Design the sheet for the stator of a small three-phase tachogenerator. Sixteen sheets make an 8 mm stack, so 80,000 a year. Inside it turns a six-pole magnet ring, 41 across, at up to 2000 rpm. The stack is bonded into an aluminium carrier with a 72 mm bore, where a 3 mm dowel reaches in to radius 34 and must set its angle. The winding is 0.3 mm wire, 475 turns a phase, over a 0.2 mm insulating coat; its heads may reach radius 32.5. The output is a speed signal, so losses and ripple matter more than power.

Six poles at 2000 rpm give 100 Hz, so the iron must be thin and insulated: M400-50A, 0.5 mm, punched in a progressive die.

Three phases on six poles need 18 slots for one slot a pole and phase. The bore is 42, which leaves 0.5 mm of air over the magnet. The teeth have parallel sides, 3.4 wide, so they carry the same flux density along their length and the slots widen outward for wire. The mouths are 1.8 wide: several wires pass, yet the gap stays fairly even under the magnet. Behind the slots 4.8 mm of iron closes the flux path.

The outside is 71.94, for a thin glue line. The dowel's notch, 3.05 wide and 2.2 deep, lies behind a tooth and not behind a slot, where the ring is thinnest.

The part in build123d (millimetres):

```python
"""Tacho lamination."""

import math
from build123d import *

TACHO_SHEET = 0.5
SLOTS = 36
SLOT_LIP = 1
TOOTH_W = 3.6
TACHO_D = 72
TACHO_BORE = 42
TACHO_SLOTS, TACHO_MOUTH, TACHO_END_R, TACHO_TOOTH = 18, 1.8, 28, 3.4
GLUE_PLAY = 0.06
TACHO_NOTCH = (3.05, 2.2)
UP = (Align.CENTER, Align.CENTER, Align.MIN)


def tan(degrees):
    return math.tan(math.radians(degrees))


def slot_half_width(r, slots=SLOTS, tooth=TOOTH_W):
    """The teeth have parallel sides, so a slot widens outward."""
    return r * tan(180 / slots) - tooth / 2 / math.cos(math.pi / slots)


def slot_shape(foot, end, inset=0, slots=SLOTS, tooth=TOOTH_W):
    """A slot along +X, from the radius foot to its round end about the radius end, less inset at its sides and round end."""
    half = math.pi / slots
    radius = slot_half_width(end, slots, tooth) * math.cos(half) - inset
    x, y = end - radius * math.sin(half), radius * math.cos(half)
    low = y - (x - foot) * math.tan(half)
    with BuildSketch() as sketch:
        with BuildLine():
            Polyline((x, y), (foot, low), (foot, -low), (x, -y))
            ThreePointArc((x, -y), (end + radius, 0), (x, y))
        make_face()
    return sketch.sketch


def open_slot(bore, slots, mouth, end, tooth):
    """A slot with its mouth toward the bore."""
    slot = slot_shape(bore / 2 + SLOT_LIP, end, 0, slots, tooth)
    with BuildSketch() as sketch:
        add(slot)
        with Locations((bore / 2 + SLOT_LIP / 2, 0)):
            Rectangle(SLOT_LIP * 2, mouth)
    return sketch.sketch


def lamination(outside, bore, slots, *slot_sizes):
    slot = open_slot(bore, slots, *slot_sizes)
    with BuildSketch() as sketch:
        Circle(outside / 2)
        Circle(bore / 2, mode=Mode.SUBTRACT)
        with PolarLocations(0, slots, 180 / slots):
            add(slot, mode=Mode.SUBTRACT)
    return sketch.sketch


TACHO_SLOT = (TACHO_BORE, TACHO_SLOTS, TACHO_MOUTH, TACHO_END_R, TACHO_TOOTH)

with BuildPart() as part:
    extrude(lamination(TACHO_D - GLUE_PLAY, *TACHO_SLOT), TACHO_SHEET)
    with Locations((-TACHO_D / 2, 0, 0)):
        Box(2 * TACHO_NOTCH[1], TACHO_NOTCH[0], TACHO_SHEET, align=UP, mode=Mode.SUBTRACT)

result = part.part
```
